A museum tutor will rewire the circuit of a hand-held light sculpture without soldering. This part is the insulating body that holds the spring contacts and takes the boards' pins.

- One a year.
- Pins are 0.64 mm square on a 2.54 mm grid. A controller has two rows 20.32 mm apart, up to 16 pins long; a sensor board with 6 pins in a row stands beside it, with 2 more in a supply rail.
- Every controller pin needs at least one free hole on the same contact for a jumper.
- Contacts are spring clips 1.1 mm wide and 7 mm high, fitted from below.
- The body lies between side walls 55.4 mm apart and end stops 82.9 mm apart. Barbs press on its top edges with about 40 N.
- Used indoors, at no more than 5 V.

A mould for one body a year makes no sense, so I choose a standard half-size breadboard, moulded in ABS in large numbers. At 55 x 82.5 x 8.5 mm it fits between the walls and the stops with 0.4 mm to spare each way.

It has 30 rows of two groups of five holes, and four supply rails of 25: 300 + 100 = 400 holes. A controller pin takes one hole of its group, which leaves four on the same contact, though the board above hides some of them.

The holes are 1 mm square, so a 0.64 mm pin enters freely. Below them, pockets 1.6 mm wide and 7 mm high take the clips under a 1.5 mm roof. Neighbouring pockets are 2.54 - 1.6 = 0.94 mm apart, which is the insulating wall. A channel 3 mm wide parts the two halves. The solid top edges take the barbs.

The model, in CadQuery:

```python
"""Breadboard."""

import cadquery as cq

BREAD_L = 82.5
BREAD_W = 55
BREAD_H = 8.5
GRID = 2.54
ROWS, HOLE = 30, 1
COLUMNS = [k * GRID for k in (-5.5, -4.5, -3.5, -2.5, -1.5, 1.5, 2.5, 3.5, 4.5, 5.5)]
RAILS = [k * GRID for k in (-9.5, -8.5, 8.5, 9.5)]


def row_y(row):
    return (row - (ROWS + 1) / 2) * GRID


terminal_holes = [(x, row_y(row)) for row in range(1, ROWS + 1) for x in COLUMNS]
rail_holes = [(x, k * GRID) for x in RAILS for k in range(-14, 15) if k % 6 != 3]

bottom = cq.Workplane("XY")
top = cq.Workplane("XY", origin=(0, 0, BREAD_H))

body = bottom.box(BREAD_W, BREAD_L, BREAD_H, centered=(True, True, False))

# centre channel
body = body.cut(top.rect(3, BREAD_L).extrude(-2.5))

# seams of the rail strips
body = body.cut(top.rarray(14 * GRID, 1, 2, 1).rect(0.4, BREAD_L).extrude(-0.5))

# sockets for the next board's keys
body = body.cut(bottom.rarray(18 * GRID, BREAD_L, 2, 2).rect(3, 2).extrude(4.5))

# pockets of the spring clips: one per half row, one per rail
body = body.cut(
    bottom.rarray(7 * GRID, GRID, 2, ROWS).rect(4 * GRID + 1.6, 1.6).extrude(BREAD_H - 1.5)
)
body = body.cut(
    bottom.pushPoints([(x, 0) for x in RAILS]).rect(1.6, 28 * GRID + 1.6).extrude(BREAD_H - 1.5)
)

# contact holes
body = body.cut(top.pushPoints(terminal_holes + rail_holes).rect(HOLE, HOLE).extrude(-2))

result = body
```
